- Passes flux from a magnet's edge into six steel screws. One per pickup, 100,000 a year.
- Datum: on the brass plate that it lies on, midway along the row of screws; x along the row, z up.
- A plastic bobbin clamps it from above at z = 3, level with the 3 mm thick magnet beside it.
- The magnet's edge is the plane y = −3.5, 58 mm long. There must be no gap.
- M3 screws pass through at x = ±5, ±15, ±25, y = 0. They turn and slide, and must not bind.
- 2.2 mm clamping screws pass through at x = ±20, y = 0.
- A 3 mm lead runs alongside from y = 3.75 outward.
- Coil leads cross at one end, beyond x = −29.1.
- It shares a 100 N hand load, spread over its face.
- Potted in wax.

Soft steel is needed for flux, and a flat bar with round holes is press work. DC01 strip, 3 mm thick and as wide as the bar is long, is pierced, then sheared into bars, tumbled and plated.

The bar is 57 x 7 mm. One long side lies against the magnet, and the other stays 0.25 mm clear of the lead. At the end where the coil leads cross, it stops 0.6 mm short of them.

All eight holes are 3.3 mm. That gives the M3 screws 0.15 mm all round, so they pass without binding and still lie close to the steel. Using the same size for the clamping screws keeps to one punch size.

The tight spot is the web between a clamping hole and its neighbours: 5 − 3.3 = 1.7 mm in 3 mm steel. Neighbouring holes should be pierced at separate stations, and the first strips checked for bulging, since a bulged edge would open a gap at the magnet.

CAD program (FreeCAD, mm):

```python
"""Keeper bar."""

import FreeCAD as App
import Part
from FreeCAD import Vector

POLES, PITCH = 6, 10
SPAN = (POLES - 1) * PITCH
POLE_X = [i * PITCH - SPAN / 2 for i in range(POLES)]
ROW_Y = 9.25                                    # screws behind the middle, slugs in front
FIX_X = [-2 * PITCH, 2 * PITCH]                 # bobbin screws, between the outer poles
BAR_T = 3                                       # magnet, keeper and spacer are equally thick
MAGNET_W = 12.5
SLUG_D = 5
KEEPER_L, KEEPER_HOLE = 57, 3.3
KEEPER_W = 2 * (2 * ROW_Y - SLUG_D / 2 - MAGNET_W)      # the magnet touches keeper and slugs

keeper = Part.makeBox(KEEPER_L, KEEPER_W, BAR_T, Vector(-KEEPER_L / 2, -KEEPER_W / 2, 0))
holes = [
    Part.makeCylinder(KEEPER_HOLE / 2, BAR_T + 2, Vector(x, 0, -1))
    for x in POLE_X + FIX_X
]
keeper = keeper.cut(holes)

result = keeper
Part.show(result)
```
